- Covers the left side of a toy robot, between the waist and the flared skirt below it, and carries an oval cap as decoration. No screw may show.
- Datum: robot's centre at ground level; x outward, y rearward, z up.
- Waist: an oval of half width 40.4 at z 18 and 41.1 at z 28, half depth about 38 to 39.
- Keyhole in the waist at y 0: 4.3 wide from z 23.75 to 26.55, then a slot 1.8 wide up to z 29.1. The lips beside the slot lie from x 39.6 to 40.75.
- Skirt: 1.3 thick, outer half width 40 at z 4.4, widening by 5 up to z 24; its side rim is at z 16. An oval notch for the cap, 18.3 wide and 19.7 high, is centred at y 2, z 16.8.
- The skirt goes on last, from below.
- Knocks and falls from 0.75 m.
- 100,000 a year.

The skirt goes on last, so it can do the locking. A T on the fairing's back enters the wide part of the keyhole and slides up 2.7 mm behind the lips. Tabs on both sides of the cap, 26 mm wide over all, hang down to z 12, inside the skirt's wall. Once the skirt is on, the fairing can't drop back to the wide part, and its foot can't swing out.

The T's head is 4 mm wide on a 1.6 mm neck, with 1.5 mm grooves for lips 1.15 mm thick. The back follows the waist with a 0.15 mm gap.

Cap and fairing are one ABS moulding, which saves a joint that a fall could open. The cap is 17.4 x 19.4 mm and sits in the skirt's notch with 0.1 to 0.3 mm round it, since it widens inward for release. Behind the cap and the ledge, from y -30 to 30, the piece is hollowed to a 1.3 mm skin, against sink marks; at its sloping ends the ledge thins to about 1 mm. A hollow behind the middle alone, from y -19 to 23, would leave both ends solid and up to about 3.5 mm thick, so their faces would sink and they would slow the moulding. The hollow starts at x 20, since the piece's back curves in to about x 25 at y -30 and 30. What stays solid is about 2 mm thick or less. The mould draws sideways; the T's grooves are undercut that way, the price of a hidden fixing.

CAD program (FreeCAD, mm):

```python
"""Left fairing."""

import math

import FreeCAD as App
import Part
from FreeCAD import Vector

SHELL = 1.3
THIN = 1.0
DRAFT = 1.0
GAP = 0.15  # between neighbouring shells
FLOOR_Z = 4.4
SKIRT = [(FLOOR_Z, 40, 38.7), (24, 45, 41)]
RIM_R = 0.8
WAIST = [(13, 39.6, 37.5, 37.5, 0), (18, 40.4, 38.1, 38.1, 0), (23, 40.9, 38.6, 38.6, 0.1), (28, 41.1, 38.8, 38.9, 0.7),
         (33, 40.8, 38.2, 38.9, 1.4), (38, 40.1, 37, 38.7, 1.8), (43, 39, 35.2, 38.3, 1.8), (49, 37.5, 32.6, 37.6, 1.7)]
CHEST_FLAT, CHEST_EDGE = 17, 27  # degrees from the front at which the chest begins to fall, and ends
FAIRING = [(12, 41.1, 38.6), (34, 47.2, 42.1)]
FAIRING_Z = 16
FAIRING_TOP = [(-34.9, 16), (-31, 20), (-23, 25.8), (-12, 29.7), (3, 31.7), (17, 30), (28, 23.5), (34.9, 16)]
FAIRING_FALL = 3  # its ledge falls outward
CAP_AT, CAP_TILT, CAP_W, CAP_H, CAP_SEAM = (46.2, 2, 16.8), 14, 17.4, 19.4, 0.2
TEE_Z = 27.8
TEE_H = 2.4
TEE_W = 4
TEE_NECK = 1.6
TEE_X = (38.2, 39.4, 40.9)  # its end, and both sides of its grooves
TAB_W, TAB_Z = 26, 12
SIDES = (1, -1)


def rectangle(centre, wide, high, corner=0):
    """An upright rectangle facing along x, wide along y, its corners rounded if need be."""
    signs = [(1, 1), (-1, 1), (-1, -1), (1, -1)]
    middles = [centre + Vector(0, sy * (wide / 2 - corner), sz * (high / 2 - corner)) for sy, sz in signs]
    if not corner:
        return Part.makePolygon(middles + middles[:1])
    arcs = []
    for k, middle in enumerate(middles):
        angles = [math.radians(90 * k + turn) for turn in (0, 45, 90)]
        arcs.append([middle + Vector(0, corner * math.cos(a), corner * math.sin(a)) for a in angles])
    edges = []
    for k, (start, mid, end) in enumerate(arcs):
        edges.append(Part.Arc(start, mid, end).toShape())
        edges.append(Part.makeLine(end, arcs[(k + 1) % 4][0]))
    return Part.Wire(edges)


def rib(wide, high, root, tip, draft, corner=0):
    """A rib or pocket along x, wide along y and high at its tip, larger by its draft at the root."""
    grow = 2 * (tip - root).Length * math.tan(math.radians(draft))
    wires = [rectangle(root, wide + grow, high + grow, corner + grow / 2 if corner else 0),
             rectangle(tip, wide, high, corner)]
    return Part.makeLoft(wires, True, True)


def slab(x=(-99, 99), y=(-99, 99), z=(-99, 199)):
    """All that lies between the given planes."""
    (x0, x1), (y0, y1), (z0, z1) = sorted(x), sorted(y), sorted(z)
    return Part.makeBox(x1 - x0, y1 - y0, z1 - z0, Vector(x0, y0, z0))


def flared(rows, wall):
    """An oval that widens upward, wall inside its outer face."""
    wires = []
    for z, half, depth in rows:
        # the seam lies at -x, away from the fairing
        ellipse = Part.Ellipse(Vector(wall - half, 0, z), Vector(0, wall - depth, z), Vector(0, 0, z))
        wires.append(Part.Wire(ellipse.toShape()))
    return Part.makeLoft(wires, True, True)


def oval(wall, z, half, front, rear, swell):
    """A level section of the waist, wall inside its outer face."""
    points = []
    for k in range(48):
        angle = 7.5 * k - 180
        chest = min(max((CHEST_EDGE - abs(angle)) / (CHEST_EDGE - CHEST_FLAT), 0), 1)
        chest *= 0.6 + 0.4 * max(math.cos(math.radians(4 * angle)), 0)
        out, t = swell * chest - wall, math.radians(angle)
        depth = front if math.cos(t) > 0 else rear
        points.append(Vector((half + out) * math.sin(t), -(depth + out) * math.cos(t), z))
    curve = Part.BSplineCurve()
    curve.interpolate(Points=points, PeriodicFlag=True, Parameters=[float(k) for k in range(len(points) + 1)])
    return Part.Wire(curve.toShape())


def skirt_skin(wall=0.0):
    return flared(SKIRT, wall)


def cap_drum(wall=0.0):
    """The oval cap on a fairing, or the room inside it."""
    x, y, z = CAP_AT
    tilt = math.radians(CAP_TILT)
    origin = Vector(x - wall, y, z)
    across = Vector(0, 1, 0)
    up = Vector(math.sin(tilt), 0, math.cos(tilt))
    out = Vector(math.cos(tilt), 0, -math.sin(tilt))
    wires = []
    for depth in (0, 12):
        grow = depth * math.tan(math.radians(3 * DRAFT)) - wall
        centre = origin - Vector(depth, 0, 0)
        ellipse = Part.Ellipse(centre + up * (CAP_H / 2 + grow), centre - across * (CAP_W / 2 + grow), centre)
        wires.append(Part.Wire(ellipse.toShape()))
    drum = Part.makeLoft(wires, True, True)
    if not wall:
        drum = drum.makeFillet(1, [e for e in drum.Edges if e.CenterOfMass.x > x - 1])
        # a fine seam runs down its face
        low = origin - up * CAP_H
        corners = [low + way * CAP_SEAM for way in (across, out, across * -1, out * -1)]
        groove = Part.Face(Part.makePolygon(corners + corners[:1])).extrude(up * (2 * CAP_H))
        drum = drum.cut(groove)
    return drum


def waist_skin(wall=0.0):
    return Part.makeLoft([oval(wall, *row) for row in WAIST], True, False, False, 8)


def fairing_skin(wall=0.0):
    return flared(FAIRING, wall)


def under_ledge(drop=0.0):
    """What lies under the fairing's arched ledge, or drop lower."""
    x = CAP_AT[0] + 2
    top = [Vector(x, y, z - drop) for y, z in FAIRING_TOP]
    arch = Part.BSplineCurve()
    arch.interpolate(top)
    base = Part.makePolygon([top[-1], Vector(x, top[-1].y, 10 - drop), Vector(x, top[0].y, 10 - drop), top[0]])
    profile = Part.Face(Part.Wire([arch.toShape()] + base.Edges))
    return profile.extrude(Vector(-40, 0, 40 * math.tan(math.radians(FAIRING_FALL))))


def fairing_room():
    """The hollow under the ledge and in the cap."""
    room = rib(60, 16, Vector(20, 0, 26.2), Vector(50, 0, 26.2), DRAFT, corner=3)  # reaches both ends of the ledge
    room = room.common(under_ledge(SHELL))
    room = room.common(fairing_skin(SHELL))
    return room.fuse(cap_drum(SHELL))


def make_left_fairing():
    cap = cap_drum().cut(skirt_skin(SHELL + 0.7).common(slab(z=(0, 19))))

    # trapped behind the skirt's wall
    tab = skirt_skin(SHELL + 0.1).cut(skirt_skin(SHELL + 0.1 + THIN))
    tab = tab.common(slab((0, 60), (CAP_AT[1] - TAB_W / 2, CAP_AT[1] + TAB_W / 2), (TAB_Z, FAIRING_Z + 1.2)))

    tee = rib(TEE_W, TEE_H, Vector(44.5, 0, TEE_Z), Vector(TEE_X[0], 0, TEE_Z), 0.5)
    for way in SIDES:
        tee = tee.cut(slab(TEE_X[1:], (way * TEE_NECK / 2, way * TEE_W)))

    fairing = under_ledge().common(fairing_skin())
    rim = [e for e in fairing.Edges if e.CenterOfMass.z > FAIRING_Z + 2 and e.CenterOfMass.x > 25]
    fairing = fairing.makeFillet(RIM_R, rim)
    fairing = fairing.common(slab(z=(FAIRING_Z, 199)))
    fairing = fairing.fuse(cap)
    fairing = fairing.cut(waist_skin(-GAP).common(slab(z=(FAIRING_Z - 0.5, 40))))
    fairing = fairing.fuse(tab)
    fairing = fairing.cut(fairing_room())
    return fairing.fuse(tee)


result = make_left_fairing()
Part.show(result)
```
